- Belly and main frame of a 25 g camera quadcopter. Datum: floor under the rotors' middle, nose to -y, z up.
- Canopy: rim at z 18.1; four bosses, 2.9 mm at the tip, at (±6.2, -18.8) and (±6.2, 20.8); 1.4 x 4 screws from below.
- Flight board: 0.8 thick, underside z 18.1, screws at (0, -15) and (0, 16.8). Switch lever at the +x flank, y 6.8; charging socket 6.6 wide, 4.2 deep at the tail.
- Four arms pivot at (±15.7, ±17.5): bore 3.2, z 16.5 to 20.3, 4.2 wide, 5.6 at the eye. Open 22.5° from square, they fold 88° to the waist. A sprung pip under each, 3.2 from the pivot, must hold both positions. Two 0.5 mm motor leads run from each eye into the hull.
- Deck: sockets 3.04 across over the pivots, roof z 20.9; 1.4 x 5 screws.
- Cell 16 x 27 x 6.5 on 1 mm tape, 10 x 16; it warms.
- Camera 6.5 square, lens 4.8, looking 27.5° down from y -26.4, z 14.2.
- Hard landing: 25 N per foot, 14.4 from the pivot.
- 300,000 a year.

Everything hangs on this piece, so I make it one ABS moulding, 0.9 mm thick and open at the top. Four lugs grow from its flanks, each with a 1.2 mm jaw floor under the arm.

The hard landing sets the depth of the lugs. The flank lies 6 mm inside the pivot, so 25 N on a foot bends a lug there by 25 x 20.4 = 510 N mm, and the deck's thin tray takes little of it. A 7.8 x 1.2 mm floor with two walls, 1 x 1.7 mm, would alone see 70 MPa of tension below and 136 MPa of compression above; ABS yields at about 40. So each lug has two 1 mm webs underneath, which slope at 45° from the boss down to z 9 at the flank and bring the lug to under 20 MPa there. The 0.9 mm flank behind them needs a trial at 25 N per foot on the first mouldings.

A 3 mm boss stands in each jaw up to z 20.9. The deck clamps on the boss and not on the arm, so a tight screw leaves the fold free. Two dimples per jaw lie 2° beyond the stops; the pip rests on their flanks and pushes the arm home.

The four screw wells end in rims 0.8 mm high. Inside they take the canopy's bosses, and outside they locate the board. Screw posts stand clear of both ends of the cell. Fourteen slots, 2.2 x 1.4 mm, flank the tape and air the cell.

The nose panel is 1.4 mm thick, with a 5 mm lens hole in a shallow dish. The mould halves meet aslant in that hole, which saves a slide. Two cheeks hold the camera sideways.

CAD program (build123d, mm):

```python
"""Lower body."""

import math
from functools import cache
from build123d import *

PIVOT_X, PIVOT_Y = 15.7, 17.5
ARM_OPEN = 22.5  # degrees from square, toward nose or tail
FOLD = 88  # degrees toward the waist
SEAM = 18.1  # canopy on body, and arm half on arm half
CORNERS = {"front left": (-1, -1), "front right": (1, -1), "rear left": (-1, 1), "rear right": (1, 1)}  # left and right as seen from in front of the nose
DRAFT = 1
PLAY = 0.1  # on each side of a moulded fit
WALL = 0.9  # of the shell; short ribs and rims are thinner
HULL = [(-32, 8.3, 6.8, 19.8, 20.1, 7.9, 8.6), (-24, 9.8, 8.0, 23.5, 24.0, 8.8, 8.0), (-12, 10.7, 8.8, 26.1, 26.7, 9.5, 7.5),
        (0, 10.9, 9.1, 27.0, 27.5, 9.7, 7.4), (12, 10.8, 9.0, 26.2, 26.7, 9.5, 7.7), (22, 10.1, 8.4, 23.7, 24.2, 8.9, 8.8),
        (32, 8.6, 7.0, 19.4, 19.9, 7.8, 10.7)]
CREASE_R, BELLY_R = 1.2, 1.3
LENS_Y, LENS_Z, NOSE_TILT = -26.4, 14.2, 27.5  # middle of the nose panel, which looks down
NOSE_WALL, DISH_D, DISH_DEEP, LENS_D = 1.4, 10, 0.6, 4.8
TAIL_Y, TAIL_R, TAIL_LEAN = 30, 17, 12
LUG_ANGLE, LUG_W, LUG_TIP, LUG_ROOT = 32, 7.8, 4.6, 13
LUG_BOTTOM = 15.2
WEB_T, WEB_LOW, WEB_FOOT = 1, 9, 4.5  # two webs under each lug reach their full depth this far inside the pivot
BOSS_D, BOSS_NEST, RIB_T = 3, 0.6, 0.6  # each pivot boss stands this far in a socket of the deck
WELLS = [(s * 6.2, y) for y in (-18.8, 20.8) for s in (-1, 1)]  # canopy screws, driven from below
WELL_D = 2.7
WELL_OUT = WELL_D + 2 * WALL  # a rim on each well takes the canopy's boss inside and locates the flight board outside
POSTS = [(0, -15), (0, 16.8)]  # under the flight board
PAD_Z = 8.5  # flat under the cell
VENT, VENT_X, VENT_PITCH, VENTS = (2.2, 1.4), 6.9, 3, 7  # a row on each side of the belly airs the cell
SCREW_PILOT = 1.1
SCREW_CLEAR = 1.6
PIVOT_SCREW_L, BODY_SCREW_L, PIVOT_HEAD_Z = 5, 4, 21.9
ARM_W = 4.2
ARM_LOW = 16.5
ARM_HIGH = 20.3
JAW_LOW = ARM_LOW - PLAY  # the detent holds the arm up against the upper jaw, the way thrust and landing push it
EYE_R = 2.8
PIP_AT, PIP_R, PIP_SLOPE = 3.2, 0.6, 53
PIP_PRELOAD, PIP_RIDE = 0.25, 0.25  # the tongue's bend at either stop (0.7 N), and what it bends further between them (10 N mm to fold)
DIMPLE_PAST = 2  # degrees beyond each stop: the pip rests on the flank, and presses the arm on the stop
BOARD_T = 0.8
BOARD_HALF = 9.2
BOARD_TOP = SEAM + BOARD_T
SWITCH_Y, SWITCH_TRAVEL = 6.8, 1.5  # the lever shows on the right flank
SWITCH_BODY, SWITCH_LEVER = (2.7, 6.7, 1.4), (2.2, 1.3, 0.9)
SOCKET = (6.6, 7, 4.2)
CELL_Y = 0.8
TAPE = (10, 16, 1)
CAMERA = (6.5, 6.5, 3.5)
LOW = (Align.CENTER, Align.CENTER, Align.MIN)
HIGH = (Align.CENTER, Align.CENTER, Align.MAX)
NOSE = Plane((0, LENS_Y, LENS_Z), x_dir=(1, 0, 0), z_dir=Vector(0, -1, 0).rotate(Axis.X, NOSE_TILT))


def polar(r, degrees):
    return r * math.cos(math.radians(degrees)), r * math.sin(math.radians(degrees))


def post(d, z0, z1, draft=0.5):
    """A round boss or core pin that is d across at z0 and narrows toward z1."""
    tip = d - 2 * abs(z1 - z0) * math.tan(math.radians(draft))
    return Solid.make_cone(d / 2, tip / 2, abs(z1 - z0), Plane((0, 0, z0), z_dir=(0, 0, z1 - z0)))


def turned(outline):
    """A solid of revolution about z from (r, z) corners."""
    with BuildPart() as solid:
        with BuildSketch(Plane.XZ) as section:
            Polygon(*outline, align=None)
        revolve(section.sketch, Axis.Z)
    return solid.part


def four(shape):
    """A shape of the rear right corner, mirrored to all four."""
    pair = [shape, shape.mirror(Plane.YZ)]
    return pair + [s.mirror(Plane.XZ) for s in pair]


LUG = Location((PIVOT_X, PIVOT_Y, 0), (0, 0, LUG_ANGLE))


def beyond_tail(inset):
    """All that lies behind the tail, which is round in plan and leans in above and below the seam."""
    r, lean = TAIL_R - inset, 14 * math.tan(math.radians(TAIL_LEAN))
    with BuildPart() as ring:
        with BuildSketch(Plane.XZ.offset(TAIL_R - TAIL_Y)) as section:
            Polygon((r - lean, SEAM - 14), (40, SEAM - 14), (40, SEAM + 14), (r - lean, SEAM + 14), (r, SEAM), align=None)
        revolve(section.sketch, Axis((0, TAIL_Y - TAIL_R, 0), (0, 0, 1)), 180)
    return ring.part


@cache
def crown(inset=0.0):
    """The canopy's outer body, or the room at this depth under its skin; it runs 1 below the seam and past the nose."""
    sections = []
    for y, half, crease_x, crease_z, top, _, _ in HULL:
        sink = inset * math.hypot(1.1, y / 70)
        foot, crease = Vector(half - inset + 0.1, SEAM - 1), Vector(crease_x - 0.8 * inset, crease_z - 0.95 * sink)
        with BuildSketch(Plane.XZ.offset(-y)) as section:
            with BuildLine():
                flank = SagittaArc(foot, crease, -0.055 * (crease - foot).length)
                mirror(flank, Plane.YZ)
                ThreePointArc(crease, (0, top - sink), (-crease.X, crease.Y))
                Line(foot, (-foot.X, foot.Y))
            make_face()
            fillet(section.vertices().group_by(Axis.Y)[-1], CREASE_R - inset / 2)
        sections.append(section.sketch)
    with BuildPart() as body:
        loft(sections)
        add(beyond_tail(inset), mode=Mode.SUBTRACT)
    return body.part


@cache
def belly(inset=0.0):
    """The lower body's outer solid, or the room at this depth inside it; it runs 1 above the seam."""
    sections = []
    for y, half, _, _, _, keel_half, keel in HULL:
        with BuildSketch(Plane.XZ.offset(-y)) as section:
            top, low = half - inset + 0.1, keel_half - inset
            Polygon((-low, keel + inset), (low, keel + inset), (top, SEAM + 1), (-top, SEAM + 1), align=None)
            fillet(section.vertices().group_by(Axis.Y)[0], BELLY_R - inset)
        sections.append(section.sketch)
    with BuildPart() as body:
        loft(sections)
        add(beyond_tail(inset), mode=Mode.SUBTRACT)
        split(bisect_by=NOSE.offset(-inset * NOSE_WALL / WALL), keep=Keep.BOTTOM)
    return body.part


def lug_plan(grow=0.0):
    with BuildSketch() as plan:
        with Locations(((LUG_TIP - LUG_ROOT) / 2, 0)):
            Rectangle(LUG_TIP + LUG_ROOT + 2 * grow, LUG_W + 2 * grow)
        fillet(plan.vertices().group_by(Axis.X)[-1], 3.3 + grow)
    return plan.sketch


def swing_room():
    """What the arm sweeps between its two stops, and the way of the leads into the body."""
    opened = ARM_OPEN - LUG_ANGLE
    with BuildPart() as room:
        with BuildSketch(Plane.XY.offset(JAW_LOW)) as plan:
            Circle(EYE_R + PLAY)
            for angle in (opened, opened - FOLD):
                Rectangle(9, ARM_W, rotation=angle, align=(Align.MIN, Align.CENTER))
            Polygon((0, 0), polar(9, opened - FOLD), polar(9, opened - FOLD / 2), polar(9, opened), align=None)
            Rectangle(LUG_ROOT + 1, 2 * (EYE_R + PLAY), align=(Align.MAX, Align.CENTER))
        extrude(plan.sketch, ARM_HIGH - JAW_LOW)
    return room.part


def side_notches():
    """Openings in the lower body's rim for the switch lever and the charging socket."""
    with BuildPart() as notches:
        with Locations((BOARD_HALF + 2, SWITCH_Y, SEAM - SWITCH_BODY[2])):
            Box(4, SWITCH_LEVER[1] + SWITCH_TRAVEL + 1, 4, align=LOW)
        with Locations((0, TAIL_Y - 1, SEAM - SOCKET[2] - 2 * PLAY)):
            Box(SOCKET[0] + 4 * PLAY, 6, 7, align=LOW)
    return notches.part


def pivot_boss():
    """The arm turns on it, and its top stands in the deck."""
    with BuildPart() as boss:
        add(post(BOSS_D, JAW_LOW, ARM_HIGH + BOSS_NEST))
        chamfer(boss.edges().group_by(Axis.Z)[-1], 0.2)
    return boss.part


def pip(raised=0.0):
    """The detent's pip under the arm, with its tongue free or bent up this far."""
    high = PLAY + PIP_PRELOAD + PIP_RIDE
    with BuildPart() as cone:
        with Locations((PIP_AT, 0, ARM_LOW + raised)):
            Cone(PIP_R - high / math.tan(math.radians(PIP_SLOPE)), PIP_R, high, align=HIGH)
    return cone.part


def dimple():
    """Deeper than the pip sits, by what its flank rises between the dimple's middle and the stop."""
    return pip(PIP_PRELOAD - PIP_AT * math.radians(DIMPLE_PAST) * math.tan(math.radians(PIP_SLOPE)))


with BuildPart() as webs:  # on either side of the boss; they carry a hard landing into the flank
    with BuildSketch(Plane.XY.offset(JAW_LOW)):
        with GridLocations(1, BOSS_D + WEB_T, 1, 2):
            Rectangle(2 * LUG_ROOT, WEB_T)
    extrude(amount=-8, taper=0.5)
    with BuildSketch(Plane.XZ):
        Polygon((1 - LUG_ROOT, SEAM), (1 - LUG_ROOT, WEB_LOW), (-WEB_FOOT, WEB_LOW), (LUG_TIP, SEAM), align=None)
    extrude(amount=LUG_W, both=True, mode=Mode.INTERSECT)
with BuildPart() as lug:
    extrude(lug_plan().moved(Location((0, 0, SEAM))), LUG_BOTTOM - SEAM, taper=DRAFT)
    fillet(lug.edges().group_by(Axis.Z)[0].filter_by(lambda e: e.center().X > 1 - LUG_ROOT), 0.8)
    add(webs.part)
with BuildPart() as panel:  # the nose panel stands up into the canopy
    add(crown(WALL + PLAY))
    split(bisect_by=NOSE, keep=Keep.BOTTOM)
    split(bisect_by=NOSE.offset(-NOSE_WALL))
    split(bisect_by=Plane.XY.offset(SEAM))
with BuildPart() as fittings:
    with Locations(*WELLS):
        add(post(WELL_OUT + 0.2, SEAM - 12, SEAM))
    with BuildSketch(Plane.XY.offset(SEAM)):  # ribs from the wells to the flanks
        with Locations(*[(x + math.copysign(3.5, x), y) for x, y in WELLS]):
            Rectangle(4, RIB_T)
    extrude(amount=-12, taper=-0.5)
    with Locations(*POSTS):
        add(post(BOSS_D + 0.2, SEAM - 12, SEAM))
    with Locations((0, CELL_Y, PAD_Z)):
        Box(TAPE[0] + 1, TAPE[1] + 1, 1, align=HIGH)
    for side in (-1, 1):  # cheeks of the camera pocket
        with BuildSketch(Plane.YZ.offset(side * (CAMERA[0] / 2 + PLAY))):
            Polygon((-29, 17), (-23.6, 12), (-22.8, 12), (-22.9, 17), align=None)
        extrude(amount=side * WALL)
    add(belly(WALL / 2), mode=Mode.INTERSECT)
with BuildPart() as body:
    add(belly())
    add(four(lug.part.moved(LUG)))
    add(belly(WALL), mode=Mode.SUBTRACT)
    split(bisect_by=Plane.XY.offset(SEAM), keep=Keep.BOTTOM)
    add(four(swing_room().moved(LUG)), mode=Mode.SUBTRACT)
    add([panel.part, fittings.part])
    add(side_notches(), mode=Mode.SUBTRACT)
    with Locations(*[(sx * PIVOT_X, sy * PIVOT_Y) for sx, sy in CORNERS.values()]):
        add(pivot_boss())
        add(post(SCREW_PILOT, ARM_HIGH + BOSS_NEST, PIVOT_HEAD_Z - PIVOT_SCREW_L - 0.8), mode=Mode.SUBTRACT)
    for angle in (ARM_OPEN + DIMPLE_PAST, ARM_OPEN - FOLD - DIMPLE_PAST):
        add(four(dimple().moved(Location((PIVOT_X, PIVOT_Y, 0), (0, 0, angle)))), mode=Mode.SUBTRACT)
    with Locations((0, CELL_Y, PAD_Z)):
        with GridLocations(2 * VENT_X, VENT_PITCH, 2, VENTS):
            Box(*VENT, 4, mode=Mode.SUBTRACT)
    with Locations(*POSTS):
        add(post(SCREW_PILOT, SEAM, SEAM - BODY_SCREW_L), mode=Mode.SUBTRACT)
    with Locations(*WELLS):
        nest, rim = BOSS_D / 2 - 0.02, WELL_OUT / 2 - 0.02
        add(turned([(nest, SEAM), (rim, SEAM), (rim, BOARD_TOP - 0.15), (rim - 0.15, BOARD_TOP), (nest + 0.15, BOARD_TOP), (nest, BOARD_TOP - 0.15)]))
        add(post(WELL_D + 0.2, SEAM - 12, SEAM - WALL), mode=Mode.SUBTRACT)
        Cylinder(SCREW_CLEAR / 2, SEAM + 1, align=LOW, mode=Mode.SUBTRACT)
    with Locations(NOSE):
        mouth = LENS_D / 2 + PLAY
        add(turned([(0, 1), (DISH_D / 2, 1), (DISH_D / 2, 0), (mouth + 0.7, -DISH_DEEP), (mouth, -DISH_DEEP),
                    (mouth, -NOSE_WALL - 0.1), (0, -NOSE_WALL - 0.1)]), mode=Mode.SUBTRACT)

result = body.part
```
